A robot's wrist tilts between two arms of this part, with its tilt axis 343 mm from the forearm's end face. Measured from the middle plane along that axis:
- on one side a reducer, body 113 mm, seats its 138 mm flange at 94 mm with twelve M6 screws on 125 mm, and a belt pulley lies outside it
- on the other, a 100 mm ball bearing, 10 wide, begins at 69 mm.

The tilting body is 122 mm wide and sweeps 115 mm back from the axis. A motor, 60 mm square and 140 long, lies parallel to the axis 204 mm behind it, bolted to a sliding plate 102 mm from the middle plane. The forearm offers a 90 mm recess, eight M6 screws at 56 mm radius and a hole for a 6 mm dowel at 55 mm radius. Cables come through the forearm. The tilt torque peaks at 260 N m. Dust must stay out; 400 a year.

The part must hold two bearings in line, hide a belt and cables, and weigh little at the end of a long arm. One A356 sand casting does all of it. A fork bolted together from plates would need its alignment set at every joint.

The cheeks stand 130 mm apart, which leaves 4 mm beside the tilting body. Each is a dished box, open outward and closed later by a cover: 8 mm floor, 6 mm rim, outer faces 244 mm apart. That depth takes the reducer, while its pulley lies mostly under the cover. The reducer's bore and the bearing's seat are finished in one set-up, so they share one axis.

The motor goes in through a 70 × 84 mm window in one cheek's floor and lies across the throat. Behind the throat the neck is hollow for the cables and ends in the 90 mm spigot.

Where cheeks and neck meet, the metal is thick, so the mould needs chills there.

The part in FreeCAD (millimetres):

```python
"""Wrist fork."""

import math
import FreeCAD as App
import Part
from FreeCAD import Vector

FOREARM = 995
STOCK = 3  # left on castings for machining
LEAD = 0.8
LARGE_PLAY = 0.09  # off a spigot's diameter, at 80 and over
PRESS = 0.02  # interference of dowels, and of a bearing on a ground seat; twice as much in a bored aluminium seat
DRILL_POINT = 140
PITCH = {3: 0.5, 4: 0.7, 5: 0.8, 6: 1, 8: 1.25, 10: 1.5, 12: 1.75, 16: 2}
FINE = 1  # pitch of plugs, unions and sockets
WAYS = {"+X": ((0, 1, 0), (1, 0, 0)), "-X": ((0, -1, 0), (-1, 0, 0)), "+Y": ((1, 0, 0), (0, 1, 0)),
        "-Y": ((1, 0, 0), (0, -1, 0)), "+Z": ((1, 0, 0), (0, 0, 1)), "-Z": ((1, 0, 0), (0, 0, -1))}
CENTRE = [(0, 0)]


def on(way, x=0, y=0, z=0):
    """The placement of a sketch plane through a point, looking that way."""
    across, normal = (Vector(*v) for v in WAYS[way])
    return App.Placement(Vector(x, y, z), App.Rotation(across, normal.cross(across), normal, "ZXY"))


def pos(x, y, z=0):
    return App.Placement(Vector(x, y, z), App.Rotation())


def up(z):
    return pos(0, 0, z)


def turned(axis, angle):
    return App.Placement(Vector(), App.Rotation(Vector(*axis), angle))


OVER = turned((1, 0, 0), 180)


def polar(r, angle, x=0, y=0):
    return x + r * math.cos(math.radians(angle)), y + r * math.sin(math.radians(angle))


def ring(d, count, start=0):
    return [polar(d / 2, start + 360 * k / count) for k in range(count)]


def corners(w, h, x=0, y=0):
    return [(x + i * w / 2, y + j * h / 2) for i, j in ((1, -1), (1, 1), (-1, 1), (-1, -1))]


def disc(d, x=0, y=0):
    return [(x, y, d / 2)]


def oblong(w, h, r, x=0, y=0):
    return [(*p, r) for p in corners(w - 2 * r, h - 2 * r, x, y)]


def grown(outline, by):
    return [(x, y, r + by) for x, y, r in outline]


def arcs(outline):
    """Start, middle and end of the arc at each circle of an outline."""
    normals = [math.degrees(math.atan2(b[1] - a[1], b[0] - a[0]) - math.acos((a[2] - b[2]) / math.dist(a[:2], b[:2])))
               for a, b in zip(outline, outline[1:] + outline[:1])]
    found = []
    for (x, y, r), before, after in zip(outline, normals[-1:] + normals, normals):
        turn = (after - before) % 360
        found.append([polar(r, before + turn * k / 2, x, y) for k in range(3)])
    return found


def joined(bends):
    """A closed wire through corners (one point) and arcs (three points)."""
    edges = []
    for bend, following in zip(bends, bends[1:] + bends[:1]):
        if len(bend) == 3:
            edges.append(Part.Arc(*bend).toShape())
        edges.append(Part.LineSegment(bend[-1], following[0]).toShape())
    return Part.Wire(edges)


def sketch(outline, z=0):
    """The wire round an outline."""
    if len(outline) == 1:
        x, y, r = outline[0]
        return Part.Wire(Part.Circle(Vector(x, y, z), Vector(0, 0, 1), r).toShape())
    return joined([[Vector(x, y, z) for x, y in bend] for bend in arcs(outline)])


def figure(points):
    """A half section; a corner with a third number is filleted by so much."""
    bends = []
    for before, point, after in zip(points[-1:] + points, points, points[1:] + points[:1]):
        corner = Vector(point[0], 0, point[1])
        if len(point) == 2:
            bends.append([corner])
            continue
        r = point[2]
        u = (Vector(before[0], 0, before[1]) - corner).normalize()
        v = (Vector(after[0], 0, after[1]) - corner).normalize()
        half = u.getAngle(v) / 2
        inward = (u + v).normalize()
        reach = r / math.tan(half)
        bends.append([corner + u * reach, corner + inward * (r / math.sin(half) - r), corner + v * reach])
    return Part.Face(joined(bends))


def pad(at, outline, height, taper=0, edge=0):
    """Extrudes an outline from the plane `at`, with draft or a rounded far edge."""
    if taper:
        far = grown(outline, -height * math.tan(math.radians(taper)))
        block = Part.makeLoft([sketch(outline), sketch(far, height)], True, True)
    else:
        block = Part.Face(sketch(outline)).extrude(Vector(0, 0, height))
    if edge:
        block = block.makeFillet(edge, [e for e in block.Edges if abs(e.CenterOfMass.z - height) < 1e-4])
    block.Placement = at
    return block


def spin(section, at):
    """Revolves a half section about the z axis of `at`."""
    body = figure(section).revolve(Vector(0, 0, 0), Vector(0, 0, 1), 360)
    body.Placement = at
    return body


def solid_section(profile):
    return [(0, profile[0][1]), *profile, (0, profile[-1][1])]


def flat_holes(at, points, d, depth):
    """Reamed holes or spot faces into the face at `at`."""
    section = [(0, -depth), (d / 2, -depth), (d / 2, 0), (0, 0)]
    return [spin(section, at * pos(*p)) for p in points]


def tapped(at, points, size, length, through=False, fine=False):
    """Tapped holes for that length of screw, or through that thickness."""
    pitch = FINE if fine else PITCH[size]
    thread = math.ceil(length + 2 * pitch + (0.5 if through else 0))
    depth = thread + math.ceil(2 * pitch)
    r = round(size - pitch + 0.01, 1) / 2
    point = r / math.tan(math.radians(DRILL_POINT / 2))
    section = [(0, -depth - point), (r, -depth), (r, -thread), (size / 2, -thread), (size / 2, 0), (0, 0)]
    return [spin(section, at * pos(*p)) for p in points]


def bore(at, d, height, band, lead=0):
    """A round milled face or bore with its floor at `at`. band: how far in from the outline there is metal."""
    r = d / 2
    inner = r - band
    mouth = [(r, height - lead), (r + lead, height), (r + lead, height + STOCK)] if lead else [(r, height)]
    return spin([(inner, 0), (r, 0), *mouth, (inner, mouth[-1][1])], at)


WRIST_ZERO_PIN = 6
J5_ZERO_Y = 78
NECK_X = 652
PAIRS = [45 + 90 * k + a for k in range(4) for a in (-15, 15)]
FORK_END = NECK_X - FOREARM
GROMMET_D = 90
CHEEK_X, CHEEK_R, CHEEK_END_R = -218, 80, 65
CHEEK_OUTLINE = [(0, 0, CHEEK_R), (CHEEK_X, 0, CHEEK_END_R)]
CHEEK_IN, CHEEK_FLOOR, CHEEK_OUT, THROAT_X = 65, 73, 122, -246  # a cheek is as deep as the J5 reducer and its pulley need
LEAD_HOLE, LEAD_HOLE_D = (-104, -24), 40  # J6's leads pass a grommet here in the near cheek, and another in the trunnion
COVER_SEAT = 14
COVER_POINTS = [polar(CHEEK_R - 6, a) for a in (-90, 0, 90)] + [polar(CHEEK_END_R - 6, a, CHEEK_X) for a in (90, 180, 270)]
J5_MOTOR_X, J5_MOTOR_Y = -204.1, 102  # the centres of a 590-5M belt
J5_OUTPUT_Y = 49
JUNCTION_X, JUNCTION_Y = -312, 61  # the gripper's hose and lead plug in at the fork's neck
BEARING = (80, 100, 10)  # 6816
(J5_BODY_D, J5_BODY_L), (J5_FLANGE_D, J5_FLANGE_TOP) = (113, 45), (138, 57)  # the body and flange of a size 32 cup unit
J5_SEAT_Y = J5_OUTPUT_Y + J5_BODY_L

NECK_AT = on("+X", FORK_END)
MOTOR_PLATE_AT = on("+Y", J5_MOTOR_X, J5_MOTOR_Y)
JACK_AT = MOTOR_PLATE_AT * pos(67, 0)
CHEEK_FACES = [on("-Y", y=-CHEEK_OUT), on("+Y", y=CHEEK_OUT)]
WRIST_UNION_AT, WRIST_SOCKET_AT = (on("+Y", JUNCTION_X, JUNCTION_Y, z) for z in (-13, 13))
LEAD_GROMMET_T = CHEEK_FLOOR - CHEEK_IN
J5_BEARING_AT = on("-Y", y=-69)
LINE_CLIP_AT = on("-Z", 0, 86, 1.5 - CHEEK_R) * turned((0, 0, 1), 180)
MOTOR_WINDOW = oblong(70, 84, 5)
MOTOR_PLATE_L, MOTOR_PLATE_W, MOTOR_PLATE_T = 112, 96, 6  # it shuts the window wherever it is set
MOTOR_PLATE_OUTLINE = oblong(MOTOR_PLATE_L, MOTOR_PLATE_W, 8)[:2] + oblong(MOTOR_PLATE_L, MOTOR_PLATE_W, 24)[2:]
MOTOR_PLATE_SLOTS = corners(90, 72)[:2] + corners(90, 40)[2:]
JACK_SIZE = (12, 30, 10)
NECK_DOWEL = [(0, 55)]

FORK_WORK = [
    # cover faces
    *[pad(face, grown(CHEEK_OUTLINE, 3), STOCK) for face in CHEEK_FACES],
    # J5 flange seat and spigot bore
    bore(on("+Y", y=J5_SEAT_Y), J5_FLANGE_D + 2, CHEEK_OUT - J5_SEAT_Y, 20),
    bore(on("+Y", y=CHEEK_IN - 1), J5_BODY_D, J5_SEAT_Y - CHEEK_IN + 1, 6, LEAD),
    # motor plate seat
    pad(MOTOR_PLATE_AT, oblong(160, MOTOR_PLATE_W + 6, 10)[:2] + grown(MOTOR_PLATE_OUTLINE, 3)[2:], STOCK),
    # grommet hole
    bore(on("-Y", LEAD_HOLE[0], 1 - CHEEK_IN, LEAD_HOLE[1]), LEAD_HOLE_D, LEAD_GROMMET_T + 1, 6, LEAD),
    # neck and spigot end
    bore(on("-X", FORK_END), 140, 4 + STOCK, 70 - (GROMMET_D - LARGE_PLAY) / 2),
    bore(on("-X", FORK_END - 4), 96, STOCK, 16),
    # zero pin
    flat_holes(on("+X", CHEEK_R + 1, J5_ZERO_Y), CENTRE, WRIST_ZERO_PIN, 8),
    # union and socket
    *[f for at in (WRIST_UNION_AT, WRIST_SOCKET_AT)
      for f in (flat_holes(at * up(6), CENTRE, 24, 6), tapped(at, CENTRE, 14, 22, True, fine=True))],
    # clip seat and its screw
    pad(LINE_CLIP_AT * on("+Y", 0, -12, 12), oblong(64, 24, 9.5), 48),
    tapped(LINE_CLIP_AT, CENTRE, 6, 10 - 2),
    # bearing seat
    bore(J5_BEARING_AT, BEARING[1] - 2 * PRESS, 12, 6, 0.5),
    # screws of the J5 case, the motor plate, the jack block, the covers and the neck
    tapped(on("+Y", y=J5_SEAT_Y), ring(125, 12, 15), 6, 25 - (J5_FLANGE_TOP - J5_BODY_L)),
    tapped(MOTOR_PLATE_AT, MOTOR_PLATE_SLOTS, 5, 16 - MOTOR_PLATE_T),
    tapped(JACK_AT, [(0, -9), (0, 9)], 4, 20 - JACK_SIZE[2]),
    *[tapped(face, COVER_POINTS, 4, 25 - COVER_SEAT) for face in CHEEK_FACES],
    tapped(NECK_AT * OVER, [polar(56, a) for a in PAIRS], 6, 30 - 18),
    # neck dowel
    flat_holes(NECK_AT * turned((0, 1, 0), 180), NECK_DOWEL, 6 - PRESS, 8),
]


def fork_skin():
    near, far = (pad(on(way), grown(CHEEK_OUTLINE, 2), CHEEK_OUT + STOCK, 1) for way in ("-Y", "+Y"))
    neck = spin(solid_section([(35, FORK_END - 4 - STOCK), (47.5, FORK_END - 6), (48, FORK_END - STOCK), (65, FORK_END - 2),
                               (66, -300, 100), (58, THROAT_X + 6)]), on("+X"))
    skin = near.fuse(far).removeSplitter().fuse(neck).removeSplitter()
    # the seam where the neck meets the cheeks
    seam = [e for e in skin.Edges
            if e.BoundBox.XMin > CHEEK_X - CHEEK_END_R - 7 and e.BoundBox.XMax < THROAT_X + 11]
    return skin.makeFillet(8, seam)


def fork_room():
    """The hollows of the casting."""
    rooms = []
    for face in CHEEK_FACES:  # cable and belt rooms
        mouth, depth = face * up(7) * OVER, CHEEK_OUT + 7 - CHEEK_FLOOR
        room = pad(mouth, grown(CHEEK_OUTLINE, -6), depth, 0, 4)
        for x, z in COVER_POINTS:
            room = room.cut(pad(mouth, disc(13, x, z), depth))
        rooms.append(room)
    near, far = rooms
    far = far.cut(pad(on("+Y", y=CHEEK_FLOOR - 1), disc(2 * CHEEK_R), J5_SEAT_Y - CHEEK_FLOOR + 1 + STOCK))
    for seat in (MOTOR_PLATE_OUTLINE, oblong(30, 32, 6, MOTOR_PLATE_L / 2 + 4)):  # of the motor plate and the jack block
        far = far.cut(pad(on("+Y", J5_MOTOR_X, CHEEK_FLOOR - 1), seat, J5_MOTOR_Y - CHEEK_FLOOR + 1 + STOCK))
    near = near.cut(pad(on("-Y", y=1 - CHEEK_FLOOR), disc(118), 9))
    return [
        near.removeSplitter(),
        far.removeSplitter(),
        pad(up(-100), oblong(400, 2 * CHEEK_IN, 10, THROAT_X + 200), 200),  # throat
        pad(on("+Y"), disc(J5_BODY_D - 2 * STOCK), CHEEK_OUT),
        pad(on("-Y"), disc(94), 100),
        pad(on("+Y", J5_MOTOR_X), MOTOR_WINDOW, CHEEK_OUT),  # the J5 motor goes in here
        pad(on("-Y"), disc(LEAD_HOLE_D - 2 * STOCK, *LEAD_HOLE), 100),
        spin(solid_section([(37, FORK_END - 10), (37, -318, 6), (54, -308, 8), (50, -278, 10), (34, -262, 6), (34, THROAT_X + 12)]), on("+X")),
    ]


fork = fork_skin()
for hollow in fork_room():
    fork = fork.cut(hollow)
fork = fork.removeSplitter()
for work in FORK_WORK:
    fork = fork.cut(work)

result = fork.removeSplitter()
Part.show(result)
```
